One per vehicle, 150 a year: a strap that holds a 16 kg battery down in its bay and carries three electrical modules beside the battery's terminals.

Datum: the centre of the battery's top, x forward. Two frame tubes, 20 mm wide, lie across the bay with their tops 4 mm above the battery. Each has an M4 thread, at x -107 and 107. Foam pads fill the gap at x ±75. The terminals are 18 mm posts at x -65, y ±55. The front panel is at x 117.

The modules are a fuse holder of 76 x 22 mm with screws 66 mm apart, and two of 56 x 16 mm with screws 46 mm apart, all M4. On rough ground the battery may push up with 2 g.

Pushing up with 2 g, the battery loads the strap with 314 N. The pads sit 32 mm from the screws, so each side bends it with 157 x 32 = 5.0 N m. At 48 mm wide, less a 4 mm screw hole, and 3 mm thick the section modulus is 66 mm³, which gives 76 MPa in S235. With the pads nearer the middle it would be more.

The width follows from two rows of modules: the fuse holder on one side, the two small ones end to end on the other. That still leaves 22 mm to each terminal post.

It is a flat laser-cut plate, 232 mm long, and ends 1 mm short of the front panel. Two 4.5 mm holes take the M4 screws. Six more are tapped M4 for the modules; 3 mm of steel holds four turns, enough for light parts and without nuts above the battery.

The model, in build123d:

```python
"""Battery bar. Holds the pack down, and carries its fuses beside the plus pole.

x is measured from the vehicle's rear axle, so the battery's centre is at x = 797; z = 0 is the bar's underside, 4 mm above the battery's top.
"""

import math
from build123d import *

X, Y, Z = Vector(1, 0, 0), Vector(0, 1, 0), Vector(0, 0, 1)
SIDES = (-1, 1)  # right, left
SKIN = 2
SHEET = 3
RAIL = 20
CLEAR = {3: 3.4, 4: 4.5, 5: 5.5, 6: 6.6, 8: 9, 10: 11, 12: 13}
FRONT_X = 916
FRONT_POST_X = FRONT_X - SKIN - RAIL / 2
WHEELBASE = 680
BATTERY_X, BAR_SCREW_X = 797, (WHEELBASE + RAIL / 2, FRONT_POST_X)
UNITS = {  # length, width, height; then x, y and turn of each copy
    "Servo drive": ((134, 76, 34), [(-30, -88, 0), (-30, 88, 180)]),
    "Vibrator drive": ((96, 60, 30), [(-72, 0, 0)]),
    "Radio receiver": ((80, 46, 22), [(12, 0, 90)]),
    "Converter": ((84, 74, 32), [(85, 88, 0)]),
    "Precharge relay": ((76, 22, 24), [(85, 36, 0)]),
    "Branch fuse": ((56, 16, 20), [(-104, -40, 0), (-104, 40, 0)]),
    "Contactor": ((72, 42, 60), [(156, 62, 90)]),
}
BAR_UNITS = {  # likewise, on the battery bar
    "Fuse holder": ((76, 22, 24), [(BATTERY_X, -11, 180)]),
    "Charge fuse": ((56, 16, 20), [(BATTERY_X - 29, 14, 0)]),
    "Charge diode": ((56, 16, 20), [(BATTERY_X + 29, 14, 0)]),
}
UNIT_EAR = 10


def at(x, y, z, up=Z, along=None):
    """A place whose z axis is up and whose x axis is along."""
    return Plane((x, y, z), along or (Y if abs(up.X) > 0.9 else X), up).location


def outline(points):
    """A flat face through (x, y) or (x, y, corner radius)."""
    corners = []
    for before, point, after in zip(points[-1:] + points, points, points[1:] + points[:1]):
        p, r = Vector(*point[:2]), point[2] if len(point) > 2 else 0
        a, b = (Vector(*before[:2]) - p).normalized(), (Vector(*after[:2]) - p).normalized()
        half = math.radians(a.get_angle(b)) / 2
        corners.append((p + a * (r / math.tan(half)), p + (a + b).normalized() * (r / math.sin(half) - r), p + b * (r / math.tan(half))) if r else (p,))
    edges = []
    for corner, following in zip(corners, corners[1:] + corners[:1]):
        if len(corner) == 3:
            edges.append(Edge.make_three_point_arc(*corner))
        if (following[0] - corner[-1]).length > 1e-6:
            edges.append(Edge.make_line(corner[-1], following[0]))
    face = Face(Wire(edges))
    return face if face.normal_at().Z > 0 else -face


def both_sides(half):
    """A symmetric outline from its +y half."""
    return half + [(p[0], -p[1], *p[2:]) for p in half[::-1]]


def lathe(points):
    """A half section through (radius, z), to revolve about z."""
    return Plane.XZ * outline(points)


def cut_holes(face, spots, section):
    """Cuts a hole of that (radius, depth) section into the piece being built, at each spot of face."""
    tool = Solid.revolve(lathe([(0, 0), *((r, -depth) for r, depth in section), (0, -section[-1][1])] if section[-1][0] else [(0, 0), *((r, -depth) for r, depth in section)]), 360, Axis.Z)
    add([face * Pos(*spot) * tool for spot in spots], mode=Mode.SUBTRACT)


def drill(face, spots, d, depth):
    cut_holes(face, spots, [(d / 2, 0), (d / 2, depth)])


UNIT_SCREWS, BAR_UNIT_SCREWS = ([(Pos(x, y) * Rot(0, 0, turn) * Pos(s * (size[0] - UNIT_EAR) / 2, 0)).position for size, spots in units.values() for x, y, turn in spots for s in SIDES] for units in (UNITS, BAR_UNITS))

with BuildPart() as bar:
    extrude(outline(both_sides([(BAR_SCREW_X[0] - 9, 24, 4), (BAR_SCREW_X[1] + 9, 24, 4)])), SHEET)
    drill(at(0, 0, SHEET), [(x, 0) for x in BAR_SCREW_X], CLEAR[4], SHEET)
    drill(at(0, 0, SHEET), [(p.X, p.Y) for p in BAR_UNIT_SCREWS], 4, SHEET)

result = bar.part
```
